On top of a nutrunner, a 2.4 mm cable runs from a duct to a board under a rear cover. Design the short cover between the two. z runs rearward from the front end of the tray below; heights are from your part's underside.

- **Below:** a flat tray 23 wide and 3.5 thick, under a gasket 0.65 thick when squeezed, tapped M2 right through at x ±9, z 31. An M3 screw head stands 2.4 high on the centreline at z 5.5.
- **Front, z 0:** a rubber frame 18 wide presses on your end face. The duct's tongue, 13.6 wide and up to 11.75 high, reaches in 2 mm.
- **Rear:** the next cover starts at z 52, with a 0.65 gasket between. It is 23 wide and 15.35 high, with a top of radius 44.5 and edges rounded to 2.5.

Oil splashes, 300 a year.

The section follows the rear cover, so that the two read as one and their gasket has matching faces. The length is 51.35, which leaves the 0.65 for that gasket.

Walls are 2 mm and the roof 3.5 in the middle. The hollow is 19 wide and open at the rear, where the cable goes on to the board. In front, the end wall has a 14 mm opening, 11.85 high, which clears the tongue by 0.2 a side and 0.1 above.

Two M2 × 16 screws hold it down. Pillars stand out from the side walls around them, with 1.5 mm between hole and hollow, so the screws stay outside the sealed room. The heads sit in 4.2 pockets at height 12.15, and about 3.2 mm of thread engages in the tray.

6061-T6 is milled from above for crown, sides and holes, then turned over for the hollow, and anodised. There is no mould to pay for.

CAD program (OpenSCAD, mm):

```openscad
// Joining cover.

$fn = 96;

WIDTH = 50;
HALF = WIDTH / 2;
DUCT_W = 18;
COVER_W = 23;
COVER_WALL = 2;
EDGE_R = 2.5;
HIGH_CROWN = 44.5;
S_JOINING = 396;
S_COVER = 448;
ROOF = 16;
DUCT_ROOM_W = DUCT_W - 2 * COVER_WALL;
TRAY_T = 3.5;
SQUEEZED = 0.65;
COVER_FOOT = TRAY_T + SQUEEZED;
COVER_TOP = HIGH_CROWN - HALF - COVER_FOOT;
COVER_ROOF = ROOF - COVER_FOOT;
COVER_SEAT = 12.15;
COVER_SCREW_X = 9;
PILLAR_R = 2.7;
S_JOINING_SCREWS = [427];
ROOM_R = 2.5;
eps = 0.01;


// Rounds the outer corners of a section.
module rounded(r) {
    offset(r = r) offset(delta = -r) children();
}


module cover_holes(start, stations) {
    for (s = stations, x = [-COVER_SCREW_X, COVER_SCREW_X])
        translate([x, COVER_TOP, s - start])
            rotate([90, 0, 0]) {
                cylinder(d = 4.2, h = COVER_TOP - COVER_SEAT);
                cylinder(d = 2.4, h = COVER_TOP + 0.3);
            }
}


// The section of a duct, cover or lid.
module crowned(width, top, radius, edge = EDGE_R) {
    intersection() {
        rounded(edge)
            intersection() {
                translate([0, top - radius])
                    circle(radius, $fn = 360);
                translate([-width / 2, -2 * edge])
                    square([width, top + 2 * edge + 1]);
            }
        translate([-width, 0])
            square([2 * width, top + 1]);
    }
}


// A rectangle seen from above, between two z.
module plan(width, start, end) {
    translate([-width / 2, start])
        square([width, end - start]);
}


// The room in a cover, less round posts for the screws.
module cover_room(start, first, last, stations) {
    rounded(ROOM_R)
        difference() {
            plan(COVER_W - 2 * COVER_WALL, first - start, last - start);
            for (s = stations, side = [-1, 1])
                translate([side * (COVER_SCREW_X + 0.5), s - start])
                    circle(PILLAR_R + 0.5);
        }
}


module joining_room() {
    cover_room(S_JOINING, S_JOINING + COVER_WALL, S_COVER + 12, S_JOINING_SCREWS);
    plan(DUCT_ROOM_W, -12, 2 * COVER_WALL);
}


difference() {
    linear_extrude(S_COVER - SQUEEZED - S_JOINING)
        crowned(COVER_W, COVER_TOP, HIGH_CROWN);
    translate([0, COVER_ROOF, 0])
        rotate([90, 0, 0])
            linear_extrude(COVER_ROOF + eps)
                joining_room();
    cover_holes(S_JOINING, S_JOINING_SCREWS);
}
```
